A panel connector lies loose against the flat side of a motor, and this part must hold it there and cover its leads. Heights are from the motor's side; distances run back from the plane where the plug enters.
- Connector: 13.8 mm wide at its foot, 6 mm high, from 0.3 to 12 mm back. Its sides lean in by 1 degree, and its top corners are rounded to 1.5 mm. Ears 17 mm wide and 4 mm high, from 1.45 to 4.05 mm back.
- The plug's latch hooks over a lug on top of the connector and needs a space 6 mm wide and 4.6 mm long, open to a finger.
- Twelve leads leave the motor through an opening 14 mm wide, 13.7 to 26.7 mm back.
- Screw holes in the motor, 10.7 mm either side of centre: M2 x 8 into metal at 7.1 mm, 2 x 9 thread-forming into plastic at 23.1 mm. Heads are 4 mm across.
- It may stand out by 15 mm.
- Case warm, up to 105 °C, the connector's limit; 3,000 a year.

Everything opens either toward the motor or away from it, so the hood can be moulded straight, without slides. PA6-GF30 takes the warm case and the screws' clamping in 1.3 mm walls.

The hood is 29.2 mm long, enough to cover the lead opening with its rear wall behind it, 26 mm wide and 9 mm high. Its mouth fits round the connector with 0.1 mm of play. The ears are caught between the front wall and the first two screw posts, so plugging and unplugging load the hood and not the leads.

Four solid posts carry the screws. Their seats are 4.8 mm above the motor, which leaves 3.2 mm of thread in the metal and 4.2 mm in the plastic. The counterbores are 5.4 mm wide and open to the sides.

Between the rear posts and the rear wall the mould's core is a blade, and it sets the hood's length. At 29.2 mm the blade is 1.2 mm thick at its foot and 5.8 mm high. A hood of 28.5 mm would still cover the leads, but its blade would be only 0.5 mm thick and 4.9 mm high, too weak to last against glass-filled nylon. The motor's side runs on to 33.7 mm, so there is room.

A bay 6 mm wide and 4.6 mm long is sunk in the top at the mouth for the latch. The walls lean by 1 degree, and those of the bay by 3.

CAD program (build123d, mm):

```python
"""Hood."""

import math
from build123d import *

UP = (Align.CENTER, Align.CENTER, Align.MIN)
ROOT_R = 0.5
HOOD_L, HOOD_W, HOOD_H, HOOD_FRONT_Z = 29.2, 26, 9, -34.3  # the length gives the mould's core 1.2 mm behind the rear posts
HOOD_WALL, HOOD_BEVEL, HOOD_CORNER, HOOD_SLOPE, HOOD_DRAFT = 1.3, 1.5, 0.8, (3.3, 4), 1
NOTCH_W, NOTCH_FLOOR, NOTCH_WALL = 5.4, 4.8, 0.9
HOOD_SCREW_ZS, HOOD_SCREW_Y = (-41.4, -57.4), 10.7
HOOD_HOLE_D = 2.4
LATCH_W, LATCH_L = 6, 4.6  # bay for the latch of the host's plug
PORT_W, PORT_H, PORT_L, PORT_R, PORT_PLAY = 13.8, 6, 12, 1.5, 0.1  # 12 ways in two rows
HOOD_SPOTS = [(z, side * HOOD_SCREW_Y) for z in HOOD_SCREW_ZS for side in (-1, 1)]
HOOD_HOLES = [(z - HOOD_FRONT_Z, y) for z, y in HOOD_SPOTS]


def hood_form(inset):
    """The hood's outside, or with an inset the room in it."""
    lean, mitre = math.tan(math.radians(HOOD_DRAFT)), inset * math.tan(math.radians(22.5))
    top, half, rear = HOOD_H - inset, HOOD_W / 2 - inset, inset - HOOD_L
    eave, brow = HOOD_H - HOOD_BEVEL - mitre, HOOD_H - HOOD_SLOPE[1] - mitre
    with BuildPart() as form:
        with BuildSketch(Plane.XZ):
            Polygon((rear, 0), (-inset, 0), (-inset - top * lean, top), (HOOD_SLOPE[0] + mitre - HOOD_L, top), (rear + brow * lean, brow), align=None)
        extrude(amount=HOOD_W, both=True)
        with BuildSketch(Plane.YZ):
            Polygon((-half, 0), (half, 0), (half - eave * lean, eave), (half - eave * lean - top + eave, top),
                    (eave * lean + top - eave - half, top), (eave * lean - half, eave), align=None)
        extrude(amount=-HOOD_L, mode=Mode.INTERSECT)
    return form.part


def notch_outlines(width):
    with BuildSketch() as notches:
        for x, y in HOOD_HOLES:
            with Locations((x, y + math.copysign(width / 2, y))):
                SlotCenterToCenter(width, width, rotation=90)
    return notches.sketch


def port_outline(play):
    with BuildSketch(Plane.YZ) as outline:
        Trapezoid(PORT_W + 2 * play, PORT_H + play, 90 - HOOD_DRAFT, align=(Align.CENTER, Align.MIN))
        fillet(outline.vertices().group_by(Axis.Y)[-1], PORT_R + play)
    return outline.sketch


def latch_bay(wall, height):
    with BuildSketch(Plane.XY.offset(height)) as bay:
        RectangleRounded(2 * (LATCH_L + wall), LATCH_W + 2 * wall, ROOT_R + wall)
    return bay.sketch


def hood_room():
    """What the mould's core fills."""
    with BuildPart() as room:
        add(hood_form(HOOD_WALL))
        fillet(room.edges().filter_by(lambda e: e.center().Z > 0), ROOT_R)
        extrude(notch_outlines(NOTCH_W + 2 * NOTCH_WALL), HOOD_H, taper=-HOOD_DRAFT, mode=Mode.SUBTRACT)
        extrude(latch_bay(NOTCH_WALL, PORT_H + PORT_PLAY), HOOD_H, taper=-3 * HOOD_DRAFT, mode=Mode.SUBTRACT)
        extrude(port_outline(PORT_PLAY), -PORT_L)
    return room.part


def hood_skin():
    """What the mould's cavity forms: the outside, with four open counterbores and the latch's bay."""
    with BuildPart() as skin:
        add(hood_form(0))
        with BuildSketch():  # bevels beside the mouth
            with Locations((0, -HOOD_W / 2), (0, HOOD_W / 2)):
                RegularPolygon(HOOD_CORNER, 4)
        extrude(amount=HOOD_H, taper=-HOOD_DRAFT, mode=Mode.SUBTRACT)
        extrude(Pos(Z=NOTCH_FLOOR) * notch_outlines(NOTCH_W), HOOD_H, taper=-HOOD_DRAFT, mode=Mode.SUBTRACT)
        extrude(latch_bay(0, PORT_H), HOOD_H, taper=-3 * HOOD_DRAFT, mode=Mode.SUBTRACT)
    return skin.part


with BuildPart() as hood:
    add(hood_skin())
    add(hood_room(), mode=Mode.SUBTRACT)
    with Locations(*HOOD_HOLES):
        Cylinder(HOOD_HOLE_D / 2, HOOD_H, align=UP, mode=Mode.SUBTRACT)

result = hood.part
```
